- Carries a diaphragm pump on its base and leads liquid from one inlet to two chambers.
- Datum: floor level and the centre of the mounting pattern.
- Inlet: 1 inch NPT, facing forward, axis 28 mm up, face 41 mm out.
- Chambers: two flat flanges at 55.5 mm height, centred 98.5 mm left and right. Each has four 5/16-18 threads on 45.5 (across) x 58.5 mm; the screws come from below, 25.4 mm long, with 2 mm lock washers.
- Between each pair of flanges sits a valve seat 56 mm across and 10 mm thick, with an O-ring on both faces. The chamber's pocket is 2.6 mm deep.
- Mounting: four M8 studs on 171 x 106 mm.
- Load: the 11.2 kg pump, its liquid, and the shake of 350 strokes a minute.
- Oils, paint, slurry, waste water; wet floors.
- 4,000 a year.

The bore turns two corners between the chambers, so no die core could be drawn out of it. I make it a sand casting in A356 on a single core, parted through the tube, with T6 ordered from the foundry. The tube is 35.5 mm outside and 26 mm inside, which leaves a 4.75 mm wall.

Both flanges are faced in one set-up, so the chambers sit level. Their raised lands close metal to metal. Each pocket is 7.5 mm deep, which with the chamber's 2.6 gives the 10 mm seat 0.1 mm of play, and the O-rings do the sealing.

The feet are cast on, 48 x 127 mm and 8 mm thick at the slots. The slots are 8.5 mm wide for the M8 studs and open at the ends of the feet. The inner flange screws stand right above the feet, so a 20.5 mm hole through the foot lets each screw and its socket pass.

The model, in FreeCAD:

```python
"""Suction manifold."""

import math
import FreeCAD as App
import Part
from FreeCAD import Vector


def grid(u, v):
    return [(i * u, j * v) for i in (-1, 1) for j in (-1, 1)]


CLEAR_5_16 = 8.8
NPT_1_D, NPT_1_PITCH, NPT_1_DRILL = 33, 2.209, 30
DRAFT = 1
STOCK = 2.5
SUCTION_Z = 28
SUCTION_FACE_Z = 54
SEAM = 1.5
BALL_X, FLANGE_W, FLANGE_L, FLANGE_T, FLANGE_R = 98.5, 63, 76, 11, 8.5
FLANGE_HOLES = [(BALL_X + x, y) for x, y in grid(22.75, 29.25)]  # the two inner ones first
LAND_W, LAND_L, LAND_R = FLANGE_W - 2 * SEAM, FLANGE_L - 2 * SEAM, FLANGE_R - SEAM  # inside the seam the flanges close metal to metal
FLANGE_SPOT = 18  # flat screw seats on the drafted flanges
TUBE_R = 17.75
BORE_R = 13
PORT_R, PORT_Y = 22, 41
PORT_THREAD = 27.5  # the tap's tip, with its gauge plane at the face: a pipe is hand-tight at 10.2
FOOT_X, FOOT_W, FOOT_L, FOOT_T, FOOT_HOLE = 81, 48, 127, 8, 20.5
SLOT_X, SLOT_Y, SLOT_W = 85.5, 53, 8.5
SEAT_POCKET = 56.6
SEAT_BELOW = 6

ORIGIN = Vector(0, 0, 0)
X, Y, Z = Vector(1, 0, 0), Vector(0, 1, 0), Vector(0, 0, 1)


def outline(across, *corners):
    """A closed wire through corners (u, v) or (u, v, radius), with u along across and v along z."""
    points = [across * c[0] + Z * c[1] for c in corners]
    turns = []
    for i, corner in enumerate(corners):
        point = points[i]
        if len(corner) == 2:
            turns.append((point,))
            continue
        radius = corner[2]
        before = (points[i - 1] - point).normalize()
        after = (points[(i + 1) % len(points)] - point).normalize()
        half = before.getAngle(after) / 2
        setback = radius / math.tan(half)
        inwards = (before + after).normalize()
        turns.append((
            point + before * setback,
            point + inwards * (radius / math.sin(half) - radius),
            point + after * setback,
        ))
    edges = []
    for turn, following in zip(turns, turns[1:] + turns[:1]):
        if len(turn) == 3:
            edges.append(Part.Arc(*turn).toShape())
        edges.append(Part.makeLine(turn[-1], following[0]))
    return Part.Wire(edges)


def holes(d, depth, level, places):
    """Flat-bottomed holes along z from the level; a negative depth goes down."""
    return [Part.makeCylinder(d / 2, abs(depth), Vector(x, y, level), Vector(0, 0, depth)) for x, y in places]


def both_sides(places):
    return [*places, *((-x, y) for x, y in places)]


def add_pair(body, feature):
    """Adds a feature of the right-hand side, and the same on the left."""
    return body.fuse(feature).fuse(feature.rotated(ORIGIN, Z, 180))


def manifold_flange(back, face):
    """The right-hand flange with its stock, drafted from y = 0."""
    low, high = back - 0.8, face + SEAM + STOCK
    left, right = BALL_X - FLANGE_W / 2, BALL_X + FLANGE_W / 2
    draft = FLANGE_L / 2 * math.tan(math.radians(DRAFT))
    half = Part.makeWedge(
        left, 0, low, low + draft, left + draft,
        right, FLANGE_L / 2, high, high - draft, right - draft,
    )
    half = half.makeFillet(FLANGE_R, [e for e in half.Edges if e.CenterOfMass.y > FLANGE_L / 2 - 0.1 and e.Length < 20])
    half = half.makeFillet(1.2, [e for e in half.Edges if abs(e.CenterOfMass.z - back) < 1 and e.CenterOfMass.y > 1])
    return half.fuse(half.mirror(ORIGIN, Y))


def port_boss():
    boss = Part.makeCone(PORT_R + 0.7, PORT_R - 0.1, PORT_Y + STOCK + 4, Vector(0, 4, SUCTION_Z), -Y)
    return boss.makeFillet(3.5, [e for e in boss.Edges if e.CenterOfMass.y > 3.9])


def port_bore():
    return Part.makeCone(BORE_R - 0.5, BORE_R + 0.5, PORT_Y + 2 * STOCK, Vector(0, 0, SUCTION_Z), -Y)


def seam():
    frames = []
    for x in (-BALL_X, BALL_X):
        pad = Part.makeBox(LAND_W, LAND_L, SEAM, Vector(x - LAND_W / 2, -LAND_L / 2, SUCTION_FACE_Z))
        pad = pad.makeFillet(LAND_R, [e for e in pad.Edges if e.Length < 2 * SEAM])
        w, l = FLANGE_W + 2, FLANGE_L + 2
        frames.append(Part.makeBox(w, l, SEAM, Vector(x - w / 2, -l / 2, SUCTION_FACE_Z)).cut(pad))
    return frames


def suction_tube(radius, top):
    bend = TUBE_R + 0.75
    x, z = BALL_X - bend, SUCTION_Z + bend  # centre of the right-hand bend
    d = bend * math.sqrt(0.5)
    path = Part.Wire([
        Part.makeLine(Vector(-BALL_X, 0, top), Vector(-BALL_X, 0, z)),
        Part.Arc(Vector(-BALL_X, 0, z), Vector(-x - d, 0, z - d), Vector(-x, 0, SUCTION_Z)).toShape(),
        Part.makeLine(Vector(-x, 0, SUCTION_Z), Vector(x, 0, SUCTION_Z)),
        Part.Arc(Vector(x, 0, SUCTION_Z), Vector(x + d, 0, z - d), Vector(BALL_X, 0, z)).toShape(),
        Part.makeLine(Vector(BALL_X, 0, z), Vector(BALL_X, 0, top)),
    ])
    profile = Part.Wire([Part.makeCircle(radius, Vector(-BALL_X, 0, top))])
    return path.makePipeShell([profile], True, False)


def foot_section(half, inside, floor, rib, under):
    return outline(X, (-half, under), (half, under), (half, rib, 1.5), (inside, rib, 1.5), (inside, floor, 3), (-inside, floor, 3), (-inside, rib, 1.5), (-half, rib, 1.5))


def suction_foot():
    middle = foot_section(FOOT_W / 2, 16, FOOT_T + 1.2, 23, -STOCK - 0.4)
    end = foot_section(FOOT_W / 2 - 2.5, 17.2, FOOT_T, 13, 0.8 - STOCK)
    end.translate(Vector(0, -FOOT_L / 2, 0))
    foot = Part.makeLoft([middle, end], True, True)
    foot = foot.makeFillet(1.2, [e for e in foot.Edges if e.CenterOfMass.y < 0.1 - FOOT_L / 2 and e.CenterOfMass.z > 0])
    # saddle under the tube
    saddle = outline(Y, (-21, FOOT_T - 1), (21, FOOT_T - 1), (21, FOOT_T + 0.4), (11, FOOT_T + 2, 5), (10, 19), (0, 21), (-10, 19), (-11, FOOT_T + 2, 5), (-21, FOOT_T + 0.4))
    saddle.translate(Vector(-19, 0, 0))
    saddle = Part.Face(saddle).extrude(Vector(2 * 19, 0, 0))
    return foot.fuse(foot.mirror(ORIGIN, Y)).fuse(saddle)


def on_port_joint(edge):
    """Whether the edge is where the port's boss meets the tube."""
    middle = edge.valueAt((edge.FirstParameter + edge.LastParameter) / 2)
    return abs(middle.x) < PORT_R + 1 and abs(math.hypot(middle.y, middle.z - SUCTION_Z) - TUBE_R) < 0.01


def suction_casting():
    body = suction_tube(TUBE_R, SUCTION_FACE_Z - 2).fuse(port_boss())
    body = body.makeFillet(3, [e for e in body.Edges if on_port_joint(e)])
    body = add_pair(body, manifold_flange(SUCTION_FACE_Z - FLANGE_T, SUCTION_FACE_Z))
    return add_pair(body, suction_foot().translated(Vector(FOOT_X, 0, 0)))


def suction_core():
    return suction_tube(BORE_R, SUCTION_FACE_Z + 2 * STOCK).fuse(port_bore())


def port_thread():
    """The tapped port with its lead-in, from the port's face inwards."""
    r, drill_r = NPT_1_D / 2, NPT_1_DRILL / 2
    floor = PORT_THREAD + round(1.5 * NPT_1_PITCH + 0.3, 1)
    face = Vector(0, -PORT_Y, SUCTION_Z)
    return [
        Part.makeCone(r + 1, r, 1, face, Y),
        Part.makeCylinder(r, PORT_THREAD, face, Y),
        Part.makeCylinder(drill_r, floor, face, Y),
    ]


land = SUCTION_FACE_Z + SEAM
manifold = suction_casting().cut(suction_core())

# lands, seams, seat pockets, screw holes and port
manifold = manifold.common(Part.makeBox(300, 200, land, Vector(-150, -100, 0)))
cutters = [
    *seam(),
    *holes(SEAT_POCKET, -(SEAM + SEAT_BELOW), land, both_sides([(BALL_X, 0)])),
    *holes(CLEAR_5_16, -(SEAM + FLANGE_T + 1), land, both_sides(FLANGE_HOLES)),
    *holes(FLANGE_SPOT, -8, SUCTION_FACE_Z - FLANGE_T, both_sides(FLANGE_HOLES)),
    Part.makeCylinder(PORT_R + 1, 2 * STOCK, Vector(0, -PORT_Y, SUCTION_Z), -Y),
    *port_thread(),
]
cutters += holes(FOOT_HOLE, 24, 0, both_sides(FLANGE_HOLES[:2]))  # for the inner screws and their socket

# slots, open at the ends of the feet
left, right = SLOT_X - SLOT_W / 2, SLOT_X + SLOT_W / 2
slot_end = Part.Arc(Vector(left, SLOT_Y, 0), Vector(SLOT_X, SLOT_Y - SLOT_W / 2, 0), Vector(right, SLOT_Y, 0))
slot_sides = Part.makePolygon([
    Vector(right, SLOT_Y, 0),
    Vector(right, SLOT_Y + 20, 0),
    Vector(left, SLOT_Y + 20, 0),
    Vector(left, SLOT_Y, 0),
])
slot = Part.Face(Part.Wire([slot_end.toShape(), *slot_sides.Edges])).extrude(Vector(0, 0, FOOT_T + 2))
slots = [slot, slot.mirror(ORIGIN, X)]
slots += [s.mirror(ORIGIN, Y) for s in slots]

for cutter in cutters + slots:
    manifold = manifold.cut(cutter)

result = manifold.removeSplitter()
Part.show(result)
```
